An 8 mm adjusting spindle stands upright inside a 15 mm thick plate and must turn freely without moving up or down, as its thread sets a gap to about a tenth of a millimetre. Where it crosses a window 22 wide and 15 high, with 4 mm corner radii and open to both faces of the plate, something fixed to it has to bear on the window's floor against a spring pull of about 60 N. Nothing may stand out of the plate; it is fitted from outside, and 120 a year are needed.

Height decides the accuracy here. A collar 14.9 mm long in a 15 mm window leaves 0.1 mm of end play, and the spring holds it to one side of that.

The outside is 14 mm. The collar then stays 0.5 mm inside each face of the plate, and it stands on the flat part of the floor, which is 22 - 2 x 4 = 14 mm wide between the corner radii. The bore, 8.03 mm, slides on the spindle, so the collar can be held in the window while the spindle is pushed through.

One M4 thread half way up takes a set screw, reached from the open face. The wall is 3 mm, so an M4 x 3 screw ends flush. It is turned from 303 stainless bar, which cuts well and doesn't rust where the plate can't be wiped. Chamfers of 0.5 mm keep its edges off the window.

The model, in build123d:

```python
"""Stop collar."""

from build123d import *

LEAD = 0.5  # lead-in chamfer
SPINDLE_D = 8
STOP_COLLAR_D = 14
STOP_COLLAR_L = 15
UP = (0, 0, 1)
PLUS_X = (1, 0, 0)
LOW, HIGH = (Align.CENTER, Align.CENTER, Align.MIN), (Align.CENTER, Align.CENTER, Align.MAX)
CUT = Mode.SUBTRACT


def spot(at, up=UP, right=None):
    """A place whose z points along up, and its x along right."""
    return Location(Plane(origin=at, z_dir=up, x_dir=right))


def on(up, *points):
    """Places for holes, on a face that looks along up."""
    return Locations(*[spot(p, up) for p in points])


def bore(d, depth, lead=0):
    Cylinder(d / 2, depth, align=HIGH, mode=CUT)
    if lead:
        Cone(d / 2, d / 2 + lead, lead, align=HIGH, mode=CUT)


inside = SPINDLE_D + 0.03
outside = STOP_COLLAR_D
length = STOP_COLLAR_L - 0.1
screw = 4

with BuildPart() as ring:
    Cylinder(outside / 2, length, align=LOW)
    Cylinder(inside / 2, length, align=LOW, mode=CUT)
    chamfer(ring.edges().filter_by(GeomType.CIRCLE), LEAD)
    with on(PLUS_X, (outside / 2, 0, length / 2)):
        bore(screw, outside / 2)

result = ring.part
```
